A surface float carries a crawler's radio. It needs a lid that seals, holds the radio and takes the tether's pull; 20 a year.

- Datum: the float's rim, z outward, mm.
- Float: moulded polyethylene. Its well is 92 across at z −11, with 1.5° draft, 22 deep, and opens into the float by 76. Six M5 nuts on a 120 circle have heads 10 across and 1 high on the rim.
- The moulding is not flat enough to seal on its face.
- Radio inside, on an M8 stud 16 long; 42 diameter, with a lead to a 7/16-20 connector (12.7 shank, 19 across its plug).
- A 20 diameter stem outside stands on z 56; its M10 end is 26 long, threaded over the last 22. Pull up to 700 N.
- Floats lid down, so always wet; splashes and short dips only, no depth.

The lid lives under water, and acetal neither corrodes nor swells much. It is turned from rod, with plug and groove in one chucking so that they run true.

A moulded rim is uneven, so the seal works on the well's side. The plug is 90.8 mm across and 18 long. Its groove has an 84.4 mm root, centred on z −11. A thick 5 mm O-ring is squeezed by 24 per cent there, and thick cord forgives a moulded bore. The six M5 screws only hold the lid.

The disc is 136 mm across and 14 thick. Shallow 11 mm recesses underneath clear the nuts' heads, so it lies flat on the rim.

A boss rises to z 56 for the stem. Its M10 thread is 28.5 deep: 700 N over 22 mm of engagement is about 2 MPa in shear, little even for plastic. The radio's M8 thread comes from below and ends well short of it, so no water path joins them. The connector sits 33 mm off centre, clear of the boss.

The part in FreeCAD (millimetres):

```python
"""Float lid. Its O-ring seals on the side of the well, so the screws carry no squeeze."""

import math
import FreeCAD as App
import Part
from FreeCAD import Vector

SMALL_PORT, LARGE_PORT = 11.11, 15.88  # 7/16-20 and 5/8-18 UNF, for wet-mate bulkhead connectors
THREAD_PITCH = {3: 0.5, 4: 0.7, 5: 0.8, 6: 1, 8: 1.25, 10: 1.5, 12: 1.75, SMALL_PORT: 1.27, LARGE_PORT: 1.41}
CLEAR = {3: 3.4, 4: 4.5, 5: 5.5, 6: 6.6, 8: 9, 10: 11}
LID_D = 136
LID_T = 14
LID_PCD = 120
LID_PORT = 33
LID_BOSS_H = 56
STEM_THREAD = 26
RADIO_STUD = 16
WELL_D = 92
LID_PLUG_L = 18
LID_GROOVE = 84.4
LID_GROOVE_W = 6.3
LID_GROOVE_Z = -11
DOWN = Vector(0, 0, -1)
Z = Vector(0, 0, 1)


def ring(pcd, count, start=0):
    return [(pcd / 2 * math.cos(a), pcd / 2 * math.sin(a)) for a in (math.radians(start + 360 * k / count) for k in range(count))]


def level(points, z):
    return [Vector(x, y, z) for x, y in points]


def drilled(body, places, d, depth, way=DOWN):
    """Cuts holes that start at places and run along way."""
    for place in places:
        body = body.cut(Part.makeCylinder(d / 2, depth, place, way))
    return body


def tap_drill(size):
    return round(size - THREAD_PITCH[size], 1)


def tapped(body, places, size, depth, way=DOWN):
    """Blind threads, with the tap drill two pitches deeper."""
    body = drilled(body, places, size, depth, way)
    return drilled(body, places, tap_drill(size), depth + 2 * THREAD_PITCH[size], way)


def turned(*profile):
    """Revolves (diameter, z) corners about z."""
    points = [Vector(d / 2, 0, z) for d, z in profile]
    section = Part.Face(Part.makePolygon(points + points[:1]))
    return section.revolve(Vector(0, 0, 0), Z, 360)


LID_SCREWS = ring(LID_PCD, 6, 30)

plug, low, high = WELL_D - 1.2, LID_GROOVE_Z - LID_GROOVE_W / 2, LID_GROOVE_Z + LID_GROOVE_W / 2
lid = turned((0, -LID_PLUG_L), (plug - 2, -LID_PLUG_L), (plug, 1 - LID_PLUG_L), (plug, low), (LID_GROOVE, low), (LID_GROOVE, high), (plug, high), (plug, 0),
             (LID_D, 0), (LID_D, LID_T - 1), (LID_D - 2, LID_T), (36, LID_T), (36, LID_BOSS_H - 2), (32, LID_BOSS_H), (0, LID_BOSS_H))
lid = tapped(lid, [Vector(0, 0, -LID_PLUG_L)], 8, RADIO_STUD + 2, Z)
lid = tapped(lid, [Vector(0, 0, LID_BOSS_H)], 10, STEM_THREAD + 2.5)
lid = drilled(lid, [Vector(LID_PORT, 0, LID_T)], SMALL_PORT, LID_T + LID_PLUG_L)
lid = drilled(lid, level(LID_SCREWS, LID_T), CLEAR[5], LID_T)
lid = drilled(lid, level(LID_SCREWS, 0), 11, 1.3, Z)

result = lid
Part.show(result)
```
